Please design the upper buoyancy section of the tail for our 6000 m vehicle; we need 4 a year. Stations run aft from the nose, heights from the hull's axis.

It fills the upper half from station 2880 to 3495, where the round hull tapers from radius 336 to 148. The spine is 80 wide with its top at height 100, and cables need 80 to each side of centre. M8 bolts enter the spine's top at 2930 and 3340, in sleeves of 12 diameter and 48 length, each with a flange of 27 on top. Plugs 12 thick, for seats of 38, close the bolts' wells at the deck, but for a hole of 4 through each. The spine ends in a plate from 3485 to 3495, which is 168 wide at the axis and 100 wide at its top, at height 109; ahead of it a power plug reaches 82 to starboard.

An inertial unit, 140 across and 105 high, stands on height 0 at station 3060, 155 to starboard. Its plug points forward at height 69, and the cable runs on past station 2880. A probe panel of 100 × 70 sits at 2955, 66° from the top toward port, on a seat 295 from the axis; it has two M4 screws 28 either side of its middle, a probe of 22 diameter that reaches 52 behind the seat, and a cable, whose service loop runs 110 aft, 128 to port.

The material may shrink by 0.85 % at 61 MPa. Trim wants 8 to 9 litres of lift left out, low down, besides the room for spine and cables. No air may stay trapped.

The section must float at 61 MPa, so it is syntactic foam of 0.55 g/cm³, routed from the flat side and from outside, then painted. It stands 1 mm back from each seam.

A channel 160 wide and 100 high clears spine and cables. Beside it a tapering bay, 500 wide at station 3000 and 220 at 3400, takes out about 8.7 litres and leaves some 40 mm of foam to the skin.

Two cable rooms, also 100 high, join channel and bay. The inertial unit's runs from the front seam to 3060, 50 to 240 to starboard; the probe's loop has 2925 to 3060, 60 to 140 to port. They take out another 2.3 litres, which count with the channel.

At the aft end the channel widens to 176 from 3380, up to height 80, for the power plug. From 3460 it rises to 112, over a width of 120, for the spine's end plate; the air there leaves by the gap at the seam.

The inertial unit has a round pocket of 160, with its ceiling at 110. That is above the bay, so a 16 mm hole leads its air out through the deck.

The sleeves stand in 19 mm holes. Between the bolts the foam shrinks by 410 × 0.0085 = 3.5 mm, and the two holes allow 7. Wells of 34 mm let the bolts in from the deck, and the sleeves' flanges hold the foam down on the step between well and hole. A seat of 38 mm, 12 deep, takes each plug, whose hole lets the well's air out.

The panel's recess has two holes for potted M4 inserts and a 25 mm cable way to the channel.

The model, in CadQuery:

```python
"""Tail upper block."""

import cadquery as cq

HULL_R = 355
AFT_X = 2580
TAIL_X = 2880
COLLAR_X = 3495
COLLAR_R = 148
SEAM = 1  # each block stands back from its seams
STERN = [(AFT_X, HULL_R), (TAIL_X, 336), (3100, 294), (3300, 231), (COLLAR_X, COLLAR_R)]  # station, radius
CORNER = 11  # inside corners of routed pockets
SLEEVE_L = 48
SLEEVE_HOLE, BOLT_WELL, PLUG_D, CABLE_HOLE, DRAIN_D = 19, 34, 38, 25, 16
INSERTS = {4: (7, 14)}  # thread: diameter and length of the insert that is potted into foam or nylon for it
SPINE_H = 100
END_PLATE = 10
SPINE_END = COLLAR_X - END_PLATE
CHANNEL = 80  # half width of the way for spine and cables
PROBE_X, PROBE_ANGLE, PROBE_FLOOR = 2955, 66, 295  # angle: from the top toward port; floor: from the axis
PROBE_L, PROBE_W, PROBE_CORNER = 100, 70, 20
PROBE_SCREWS = (-28, 28)
LOG_X = 3060
NAV_INERTIAL_Y = 155
INERTIAL_D = 140
INERTIAL_H = 105
UPPER_BOLTS = [(2930, 314), (3340, 196)]  # station, floor of the plug's pocket
TAIL_BAY = [(TAIL_X + 120, 250), (3200, 200), (3400, 110)]  # station, half width


def between(start, end, half, floor, y=0):
    """A routed pocket, open below."""
    return (
        cq.Workplane("XY", origin=((start + end) / 2, y, floor))
        .rect(end - start, 2 * half)
        .extrude(-floor)
        .edges("|Z")
        .fillet(CORNER)
    )


def drilled(at, d, depth, way):
    """The room that a drill leaves; way: 1 up, -1 down."""
    return (
        cq.Workplane("XZ", origin=at)
        .polyline([(0, -way), (d / 2, -way), (d / 2, way * (depth - 0.3 * d)), (0, way * depth)])
        .close()
        .revolve(360, (0, 0, 0), (0, 1, 0))
    )


def potted(at, size):
    """For a threaded insert and its glue."""
    d, length = INSERTS[size]
    return drilled(at, d + 0.2, length + 3 + 0.3 * d, -1)


def probe_room():
    """The probe's panel, cable hole and inserts, made upright and then turned toward port."""
    room = (
        cq.Workplane("XY", origin=(PROBE_X, 0, PROBE_FLOOR))
        .rect(PROBE_L + 1, PROBE_W + 1)
        .extrude(HULL_R)
        .edges("|Z")
        .fillet(PROBE_CORNER + 0.5)
    )
    cable_hole = (
        cq.Workplane("XY", origin=(PROBE_X, 0, CHANNEL - 4))
        .circle(CABLE_HOLE / 2)
        .extrude(PROBE_FLOOR - CHANNEL + 4)
    )
    room = room.union(cable_hole)
    for x in PROBE_SCREWS:
        room = room.union(potted((PROBE_X + x, 0, PROBE_FLOOR), 4))
    return room.rotate((0, 0, 0), (1, 0, 0), PROBE_ANGLE)


stern = (
    cq.Workplane("XY")
    .moveTo(AFT_X, 0)
    .lineTo(*STERN[0])
    .spline(STERN[1:], tangents=[(1, 0), (1, -0.48)], includeCurrent=True)
    .lineTo(COLLAR_X, 0)
    .close()
    .revolve(360, (0, 0, 0), (1, 0, 0))
)
piece = stern.intersect(
    cq.Workplane("XY", origin=((TAIL_X + COLLAR_X) / 2, 0, SEAM))
    .box(COLLAR_X - TAIL_X - 2 * SEAM, 3 * HULL_R, 2 * HULL_R, centered=(True, True, False))
)

tail_bay = (
    cq.Workplane("XY", origin=(0, 0, SPINE_H))
    .polyline([*TAIL_BAY, *[(x, -y) for x, y in reversed(TAIL_BAY)]])
    .close()
    .extrude(-SPINE_H)
    .edges("|Z")
    .fillet(CORNER)
)
inertial_room = (
    cq.Workplane("XY", origin=(LOG_X, NAV_INERTIAL_Y, INERTIAL_H + 5))
    .circle((INERTIAL_D + 20) / 2)
    .extrude(-(INERTIAL_H + 5))
)
for pocket in (
    between(TAIL_X - 30, COLLAR_X + 30, CHANNEL, SPINE_H),
    tail_bay,
    inertial_room,
    between(TAIL_X - 30, LOG_X, 95, SPINE_H, y=145),
    between(PROBE_X - 30, LOG_X, 40, SPINE_H, y=-100),  # for the service loops
    between(3380, COLLAR_X + 30, 88, 80),
    between(SPINE_END - 25, COLLAR_X + 30, 60, SPINE_H + 12),
):
    piece = piece.cut(pocket)

for x, plug_floor in UPPER_BOLTS:
    for d, floor, depth in (
        (SLEEVE_HOLE, SPINE_H + SLEEVE_L + 8, -(SPINE_H + SLEEVE_L + 8)),
        (BOLT_WELL, SPINE_H + SLEEVE_L, HULL_R),
        (PLUG_D, plug_floor, HULL_R),
    ):
        piece = piece.cut(cq.Workplane("XY", origin=(x, 0, floor)).circle(d / 2).extrude(depth))

piece = piece.cut(probe_room())
piece = piece.cut(drilled((LOG_X, NAV_INERTIAL_Y, INERTIAL_H + 5), DRAIN_D, 165, 1))  # lets the air out

result = piece
```
